The clear pane of a guard door is 1.8 m tall, and on the hinge side its edge needs support at mid-height. The door's hinge bar is an upright stainless tube, 25 mm across. From the tube's axis, the pane's fixing point is 57 mm sideways, and the pane's back is 30 mm in front. A round spacer, 12 mm across and 17.5 mm long, the same as elsewhere on the door, must stand between pane and bracket. Someone may push there with 150 N. Four doors a cell make 400 a year.

The spacer is 17.5 mm long and the pane is 30 mm out, so it needs a seat 12.5 mm in front of the axis. That is the front of the 25 mm tube, so a block as deep as the tube gives the right level.

I cut it from 15 mm thick 304 plate by laser. One end is hollowed to the tube's 25 mm curve in the same cut, so it seats itself for welding. The other ends 70 mm from the axis, 13 mm past the fixing point. The 15 mm cut edge is the seat: it leaves 1.5 mm on each side of the spacer for a weld.

A push of 150 N at 44.5 mm from the tube gives 6.7 N m, about 4 MPa in a 15 × 25 mm section. The seat sets the size, not the strength.

The model, in CadQuery:

```python
"""Pane bracket. Coped to the hinge bar; it holds the middle of the pane's edge."""

import cadquery as cq

BAR_D = 25
BRACKET_L = 70
BRACKET_T = 15

COPE_LAND = 6   # the coped end stops this far from the hinge bar's axis

bracket = (
    cq.Workplane("XY")
    .box(BRACKET_L - COPE_LAND, BAR_D, BRACKET_T)
    .translate(((COPE_LAND + BRACKET_L) / 2, 0, 0))
)
hinge_bar = cq.Workplane("XY").circle(BAR_D / 2).extrude(BAR_D, both=True)

result = bracket.cut(hinge_bar)
```
